A dispensing robot holds its syringe at 45 degrees, and this piece links the level arm above to the leaning bar that carries the syringe, together under 0.2 kg. With the needle's tip as datum, the arm's underside is 135 mm up and 14 mm wide, ends 82 mm out, and sends two M3 screws down at 64.5 and 71 mm out; the syringe's axis rises outward from the tip, and the bar's upper face lies parallel to it, 30 mm away on the inner side, with M3 screws at 83 and 91 mm along the axis and a raised pad, 6 mm high, that ends at 77 mm. The screws of both neighbours enter this piece; 400 a year are wanted, for use near adhesives.

Both joints and the 45 degree angle lie in one upright plane. A flat plate can therefore carry the angle in its outline, where one milling set-up cuts it exactly. I use 6061-T6, 8 mm thick, anodised against stains.

The plate is a leaning band 20 mm wide, cut level at the top. Its lower edge lies on the bar, and its lower end bears against the end of the raised pad, which fixes its place along the syringe.

The level top is 21 mm long, from 61 to 82 mm out, and ends flush with the arm.

All four M3 threads go into the edges, 7.5 mm deep. In 8 mm of thickness they keep 2.5 mm of metal on each side. Two screws at each joint stop the holder from turning on a single screw. A 6 mm radius eases the inner corner under the arm.

The part in CadQuery (millimetres):

```python
"""Tilt plate. x runs outward and z up; the needle's tip, the brief's datum, lies at x = 0, z = -198, and the arm's underside at z = -63."""

import math
import cadquery as cq

PITCH = {3: 0.5, 4: 0.7, 5: 0.8, 6: 1.0, 8: 1.25}
TAP_DRILL = {3: 2.5, 4: 3.3, 5: 4.2, 6: 5.0, 8: 6.8}
DRILL_POINT = math.tan(math.radians(20))
ARM_Z = -63
ARM_L = 82
ARM_SCREWS_X = (64.5, 71)
TIP_Z, TILT, TILT_T, TILT_NECK = -198, 45, 8, 61
SYRINGE = cq.Location((0, 0, TIP_Z), (0, 1, 0), -TILT)
BAR_Z = (22, 30)
BAR_PAD = (49, 77, 36)
BAR_SCREWS_X = (83, 91)


def turned(*profile):
    """A round solid about z from its (radius, z) profile."""
    return cq.Workplane("XZ").polyline(profile).close().revolve(360, (0, 0), (0, 1))


def tapped(m, depth):
    """A blind thread, drilled three pitches deeper."""
    r, floor = TAP_DRILL[m] / 2, -depth - 3 * PITCH[m]
    return turned((0, 0), (m / 2, 0), (m / 2, -depth), (r, -depth), (r, floor), (0, floor - r * DRILL_POINT))


def sink(hole, face, points):
    """Holes at the points of a face, given as a workplane that looks out of it."""
    return face.pushPoints(points).eachpoint(hole.val(), True)


def leaning(u, v):
    """The x and z of a point that lies u along the syringe's axis from the tip and v from the axis toward the bar."""
    x, _, z = (SYRINGE * cq.Location((u, 0, v))).toTuple()[0]
    return x, z


def edge(v, x):
    """The point at x on the line that runs along the syringe, v from its axis."""
    x0, z0 = leaning(0, v)
    return x, z0 + (x - x0) * slope


slope, upper = math.tan(math.radians(TILT)), 50
neck = edge(upper, TILT_NECK)
outline = [
    (TILT_NECK, ARM_Z),
    neck,
    leaning(BAR_PAD[1] + 7, upper),
    leaning(BAR_PAD[1], upper - 7),
    leaning(BAR_PAD[1], BAR_Z[1]),
    edge(BAR_Z[1], ARM_L),
    (ARM_L, ARM_Z),
]
arm_face = cq.Workplane("XY", origin=(0, 0, ARM_Z))
bar_face = cq.Workplane(cq.Plane(SYRINGE * cq.Location((0, 0, BAR_Z[1]), (1, 0, 0), 180)))

plate = (
    cq.Workplane("XZ")
    .polyline(outline)
    .close()
    .extrude(TILT_T / 2, both=True)
    .edges("|Y")
    .edges(cq.selectors.NearestToPointSelector((neck[0], 0, neck[1])))
    .fillet(6)
    .cut(sink(tapped(3, 7.5), arm_face, [(x, 0) for x in ARM_SCREWS_X]))
    .cut(sink(tapped(3, 7.5), bar_face, [(x, 0) for x in BAR_SCREWS_X]))
)

result = plate
```
